- Hinge pin of a rudder, at the far end of an unmanned aircraft's tail.
- Datum: the lowest hinge lug's middle, measured up the hinge line.
- Three fixed lugs, 4 mm thick, at 0, 287 and 502 mm, with plastic bushes of 4.05 mm bore.
- The rudder's ribs and its 6 mm thick horn, at 261 mm, are bored 4.1 mm. An M3 set screw in the horn holds the pin.
- It goes in from above, and must be drawn out there for repair. The rudder, bored for the pin right to its top, ends at 510 mm. The fin's top face is at 514 mm, and another part then covers it.
- The rudder swings ±25 degrees. The pushrod can load the middle lug with 526 N; rib and lug are 1.2 mm apart.
- Each gram here costs about 1.5 g of ballast in the nose.
- Rain and salt air. 60 a year.

The bushes settle the outside at 4 mm. What is left to choose is how much metal goes inside, and weight at the tail is paid for twice.

I use drawn 304 tube with a 3 mm bore, cut to 515 mm with its ends broken. It weighs about 22 g against 51 g for solid rod. Stainless steel needs no coating that the bushes could wear off.

The strength is enough, but bending leaves little in hand. At the middle lug, 526 N is shared by two sections of 5.5 mm², which is 48 MPa in shear. Taken at the lug's middle and borne at the rib's edges, each half of the load also has a lever of 3.2 mm. That bends the tube with 0.84 N m, which is 196 MPa on a section modulus of 4.3 mm³. Annealed 304 yields at about 205 MPa.

The lower end is flush with the lowest lug. The upper end stands 9 mm above the top lug, but the rudder hides all but the last 3 mm. Long-nose pliers can grip that from above. It stops 1 mm below the fin's top. The wall is only 0.5 mm, so the set screw must be tightened lightly.

CAD program (OpenSCAD, mm):

```openscad
// Rudder wire: the hinge pin. It stands on z = 0, which is 2 mm below the middle of the lowest lug.

$fn = 96;
eps = 0.01;

FIN_ROOT = 48;  // heights of the fin's ends
FIN_END = 570;
LUG_T = 4;
WIRE_D = 4;
TAIL_WIRE_BORE = 3;
FIN_CAP_T = 10;

lugs = [FIN_ROOT + 8, FIN_END - FIN_CAP_T - LUG_T / 2];  // the end hinges
tails = [0, 9];  // the tails by which the wire is pulled
wire = [lugs[0] - LUG_T / 2 - tails[0], lugs[1] + LUG_T / 2 + tails[1]];

// A plain tube standing on z = 0.
module tube(outside, inside, length) {
    difference() {
        cylinder(d = outside, h = length);
        translate([0, 0, -eps])
            cylinder(d = inside, h = length + 2 * eps);
    }
}

tube(WIRE_D, TAIL_WIRE_BORE, round(wire[1] - wire[0]));
```
